The free end of a ball screw needs steadying inside the hollow rod that slides over it. Design the piece that does this.

The screw is 12 mm in diameter and ends in a journal of 5.95 mm. A shoulder and a circlip on that journal, 6.1 mm apart, keep your piece in place. The rod's bore is 14 mm, smooth steel, and the rod is pushed over your piece during assembly. After that it never leaves it.

The screw turns at up to 1,200 rpm while the rod slides at up to 100 mm/s. The load is only the screw's own sag and whip; no thrust comes here. There is some grease, but nobody can reach this place to renew it. Quantity: 500 a year.

The piece rubs on steel inside and out, under little load and with grease nobody can top up. Acetal runs on steel with hardly any lubricant and won't score the bore. It is turned from rod, reamed and parted off.

The outside is 13.7 mm, which leaves 0.15 mm all round in the 14 mm bore: enough to slide freely, and little enough to limit the screw's whip. The 6 mm bore turns freely on the 5.95 mm journal, so the bush may stand still in the rod or turn with the screw.

It is 6 mm long, with 0.1 mm of end play before the circlip. Both outer edges have a 0.5 mm chamfer, so the rod finds its way over during assembly.

The part in FreeCAD (millimetres):

```python
"""Tip bush."""

import FreeCAD as App
import Part
from FreeCAD import Vector

LEAD_IN = 0.5  # chamfer on both outer edges
EDGE = 0.3  # broken edges
TIP_D = 6
TIP_BUSH_D, TIP_BUSH_L = 13.7, 6


def rims(part, d, *levels):
    """The circular edges of that diameter at those heights."""
    return [e for e in part.Edges if isinstance(e.Curve, Part.Circle) and abs(2 * e.Curve.Radius - d) < 1e-3 and any(abs(e.Curve.Center.z - z) < 1e-3 for z in levels)]


bush = Part.makeCylinder(TIP_BUSH_D / 2, TIP_BUSH_L)
bush = bush.makeChamfer(LEAD_IN, rims(bush, TIP_BUSH_D, 0, TIP_BUSH_L))
bush = bush.cut(Part.makeCylinder(TIP_D / 2, TIP_BUSH_L + 2, Vector(0, 0, -1)))
bush = bush.makeChamfer(EDGE, rims(bush, TIP_D, 0))

result = bush
Part.show(result)
```
